Two of the four rotors on a 59 g toy quadcopter turn anticlockwise, seen from above. This is their propeller, driven directly by a small motor. Heights are from the top of the motor's housing.
- Shaft: steel, 1.0 mm, its tip 4 mm up.
- A removal fork, 0.8 mm thick, must pass under the fitted propeller, because owners replace it.
- Duct: 45.8 mm bore round the blades, with at least 1.5 mm left at the tips.
- Hover: 0.145 N of thrust at about 31,000 rpm, for no more than 0.6 mN m.
- Full throttle: 0.25 N at 40,500 rpm, with 0.9 mN m to be had.
- It may strike fingers or loose things, and should bend before it breaks.
- 400,000 a year.

Polypropylene bends in a strike where a stiffer plastic may snap, and at 400,000 a year it is injection moulded.

At 41.5 mm it leaves just over 2 mm to the duct. Air passes a rotor of that size at √(0.145 / (2 x 1.2 x 0.00135)) = 6.7 m/s in hover. A pitch of 18 mm at 31,000 rpm moves 9.3 m/s, which leaves the blade a useful angle to the air. Thrust and torque still have to be measured.

The two blades are widest, 7.5 mm, at 13 mm radius. They are cambered and thin from 1.1 mm at the root to 0.4 mm at the tip, with 0.3 mm edges where the mould parts. Near the hub the twist is held at 27°.

The hub is 4.4 mm across. Its 0.95 ±0.03 mm bore is 0.02 to 0.08 mm tight on the shaft. The bore is 3 mm deep and stops on the shaft's tip, which leaves 1 mm underneath for the fork.

Without a mark, only the twist would tell it from the clockwise propeller, which fits the same shaft. Swapped, it thrusts downward and the toy tips over at take-off. So both blades have a raised A on top, for anticlockwise, 2 mm high and 0.1 mm proud. An owner matches the letter on the old propeller, or on the one diagonally opposite. The clockwise propeller's designer is asked for a C of the same size on both of its blades.

The part in CadQuery (millimetres):

```python
"""Propeller CCW. z = 0 is the hub's lower face, 1 mm over the top of the motor's housing.
POD_TOP_Z (that top), MOTOR_Z and PROP_Z are heights over the craft's feet."""

import math
import cadquery as cq

WALL = 1  # top of the motor's housing, over the motor
LEAD_IN = 0.3
POD_TOP_Z = 20.5
SHAFT_OUT = 5
MOTOR_Z = POD_TOP_Z - WALL
PROP_D = 41.5
PROP_PITCH = 18  # takes the motor's 0.9 mN m on a full cell
ROOT_ANGLE = 27
BLADE_CAMBER = 0.035  # mm of drop for each mm squared from mid-chord
BLADE = ((1, 1.6, 1.1), (2.5, 2.1, 1.1), (4, 2.5, 1.1), (6.5, 2.9, 1.05), (9.5, 3.45, 1), (13, 3.75, 0.95), (15, 3.65, 0.9), (17, 3.3, 0.9),
         (18.5, 2.8, 0.85), (19.5, 2.2, 0.85), (20.2, 1.5, 0.75), (20.6, 0.8, 0.6), (PROP_D / 2, 0.25, 0.4))  # radius, half chord, thickness
BLADE_LAND = 0.3  # at the nose and the trailing edge, where the mould parts
AEROFOIL = ((1, 0), (0.93, 0.5), (0.72, 0.9), (0.3, 1), (-0.4, 0.85), (-1, 0))  # place on the half chord, share of the thickness
AEROFOIL_STEPS = [1 - place for place, share in AEROFOIL]
PROP_HUB_D, PROP_HUB_H, BLADE_Z = 4.4, 4.4, 2
PROP_BORE = 0.95
PROP_GAP = 1  # over the motor's housing, for the removal fork
PROP_Z = POD_TOP_Z + PROP_GAP
PROP_BORE_L = MOTOR_Z + SHAFT_OUT - PROP_Z
MARK_R, MARK_H = 6, 0.1  # radius at the foot of each blade's letter, and how far it stands proud


def camber_z(radius, y, hand):
    """Height of the blade's camber line. The leading edge is toward y = hand."""
    slope = min(PROP_PITCH / (2 * math.pi * radius), math.tan(math.radians(ROOT_ANGLE)))
    return BLADE_Z + hand * slope * y - BLADE_CAMBER * y**2


def blade_face(radius, half_chord, thickness, side, hand):
    """Points of the aerofoil, from its round nose to its thin trailing edge: side 1 the back, -1 the face."""
    return [(y := hand * place * half_chord, camber_z(radius, y, hand) + side * (BLADE_LAND + share * (thickness - BLADE_LAND)) / 2) for place, share in AEROFOIL]


hand = 1

sections = []
for row in BLADE:
    back, face = (blade_face(*row, side, hand) for side in (1, -1))
    section = (
        cq.Workplane("YZ", origin=(row[0], 0, 0))
        .spline(back, parameters=AEROFOIL_STEPS)
        .lineTo(*face[-1])
        .spline(face[::-1], parameters=[2 - step for step in reversed(AEROFOIL_STEPS)])
        .close()
    )
    sections.append(section.val())
blade = cq.Workplane(obj=cq.Solid.makeLoft(sections))

# an A for anticlockwise, its head outward; its top follows the blade's
foot = cq.Workplane("XY", origin=(MARK_R, 0, 0))
mark = (
    foot.polyline([(0, -0.9), (2, -0.25), (2, 0.25), (0, 0.9)]).close().extrude(PROP_HUB_H)
    .cut(cq.Workplane("XY", origin=(MARK_R, 0, 0)).polyline([(0, -0.5), (1.5, 0), (0, 0.5)]).close().extrude(PROP_HUB_H))
    .union(cq.Workplane("XY", origin=(MARK_R + 0.55, 0, 0)).rect(0.35, 0.9).extrude(PROP_HUB_H))
    .intersect(blade.translate((0, 0, MARK_H)))
)

# the shaft's tip is the stop
bore = (
    cq.Workplane("XZ")
    .polyline([(0, 0), (PROP_BORE / 2 + LEAD_IN, 0), (PROP_BORE / 2, LEAD_IN), (PROP_BORE / 2, PROP_BORE_L), (0, PROP_BORE_L)])
    .close()
    .revolve(360, (0, 0), (0, 1))
)

prop = cq.Workplane("XY").circle(PROP_HUB_D / 2).extrude(PROP_HUB_H).faces(">Z").edges().fillet(1.2)
for part in (blade, mark):
    prop = prop.union(part).union(part.rotate((0, 0, 0), (0, 0, 1), 180))

result = prop.cut(bore)
```
